A 60-frame servo motor hangs in an opening, 64 mm wide and 68 mm high, in a robot's elbow and drives a belt behind it. This part joins the motor to the elbow's rear face. From the motor's axis, with +x towards the driven pulley 59 mm away, the face has M5 threads at x = −11 and +15, y = ±40. The motor has a 50 mm pilot and four M4 clearance holes on a 70 mm circle at 45°; its screws come from the motor's side. The belt needs at least ±1 mm of adjustment along x and pulls with some 150 N. A cover leaves 35 mm on the −x side, rounds in at the corners, and has 15 mm bosses at x = 2, y = ±54.5. Motor leads pass through the corner beyond x = 23, y = 32. 300 a year.

Because the motor's screws enter from its own side, the plate itself must hold their threads. Mild steel S235, 5 mm thick, gives M4 seven turns and is stiff enough for a 150 N belt pull. The outline and openings are laser-cut; the four M4 holes are then drilled and tapped in a jig.

A 50.2 mm hole centres the motor on its pilot. The M5 screws pass through slots that allow 1.5 mm each way along the belt, so the whole motor slides to set the tension.

The rest of the outline follows the neighbours. The plate is 64 × 93 mm. Two corners have an 18 mm radius to clear the cover's rounded wall in every belt position. Scallops of 21 mm diameter leave 3 mm round the cover's bosses at mid-travel. The corner beyond x = 23 and y = 32 is cut away, so the leads come out with the motor.

The model, in FreeCAD:

```python
"""J4 motor plate."""

import math
import FreeCAD as App
import Part
from FreeCAD import Vector

CLEARANCE = {3: 3.4, 4: 4.5, 5: 5.5, 6: 6.6, 8: 9, 10: 11, 12: 13.5, 16: 18}


def polar(r, angle, about=(0, 0)):
    return (about[0] + r * math.cos(math.radians(angle)), about[1] + r * math.sin(math.radians(angle)))


def circle_of(count, d, start=0):
    return tuple(polar(d / 2, start + 360 * k / count) for k in range(count))


def corners_of(w, h, about=(0, 0)):
    return [(about[0] + i * w / 2, about[1] + j * h / 2) for i, j in ((1, 1), (-1, 1), (-1, -1), (1, -1))]


def outline(*corners):
    """A face with straight sides and round corners (x, y, radius)."""
    points, ends = [Vector(x, y, 0) for x, y, r in corners], []
    for k, (p, c) in enumerate(zip(points, corners)):
        a = (points[k - 1] - p).normalize()
        b = (points[(k + 1) % len(points)] - p).normalize()
        r, half = c[2], a.getAngle(b) / 2
        middle = p + (a + b).normalize() * (r / math.sin(half) - r)
        ends.append((p + a * (r / math.tan(half)), middle, p + b * (r / math.tan(half))))
    edges = []
    for k, (start, middle, end) in enumerate(ends):
        edges.append(Part.LineSegment(ends[k - 1][2], start).toShape())
        edges.append(Part.Arc(start, middle, end).toShape())
    return Part.Face(Part.Wire(edges))


def slot(x0, x1, y, d):
    """A face with round ends about (x0, y) and (x1, y)."""
    r = d / 2
    return Part.Face(Part.Wire([
        Part.LineSegment(Vector(x0, y - r, 0), Vector(x1, y - r, 0)).toShape(),
        Part.Arc(Vector(x1, y - r, 0), Vector(x1 + r, y, 0), Vector(x1, y + r, 0)).toShape(),
        Part.LineSegment(Vector(x1, y + r, 0), Vector(x0, y + r, 0)).toShape(),
        Part.Arc(Vector(x0, y + r, 0), Vector(x0 - r, y, 0), Vector(x0, y - r, 0)).toShape(),
    ]))


# AC servo motor 60 frame
SERVO_FRAME = 60
SERVO_CIRCLE = 70  # of the four screws
SERVO_SCREW = 4
SERVO_PILOT_D = 50
REAR_SCREWS = [(46, -46), (46, 46), (-57, -54.5), (-57, 54.5)]
J4_MOTOR_Y = 59
J4_PLATE_T = 5
J4_PLATE_SCREWS = corners_of(26, 80, (2, 0))
J4_LEAD_WAY = (21, 39, 21, 47, 6.5)  # the motor's leads come out through this corner of its opening in the elbow, and leave with the motor
REAR_BOSS_D = 15
J4_PLATE_CORNER, J4_PLATE_ROOM = 18, 3  # round corners and two scallops clear the rear cover's cast wall and bosses, wherever the belt is set


def cylinder(d, x=0, y=0):
    return Part.makeCylinder(d / 2, J4_PLATE_T, Vector(x, y, 0))


x, z = J4_LEAD_WAY[0] + 2, SERVO_FRAME / 2 + 2
plate = outline((-31, -46.5, J4_PLATE_CORNER), (33, -46.5, 14), (33, z, 3), (x, z, 4), (x, 46.5, 3),
                (-31, 46.5, J4_PLATE_CORNER)).extrude(Vector(0, 0, J4_PLATE_T))

cuts = [cylinder(REAR_BOSS_D + 2 * J4_PLATE_ROOM, u + J4_MOTOR_Y, v) for u, v in REAR_SCREWS[2:]]
cuts += [slot(x - 1.5, x + 1.5, y, CLEARANCE[5]).extrude(Vector(0, 0, J4_PLATE_T)) for x, y in J4_PLATE_SCREWS]
cuts.append(cylinder(SERVO_PILOT_D + 0.2))
# motor screws
cuts += [cylinder(SERVO_SCREW, x, y) for x, y in circle_of(4, SERVO_CIRCLE, 45)]

result = plate.cut(cuts)
Part.show(result)
```
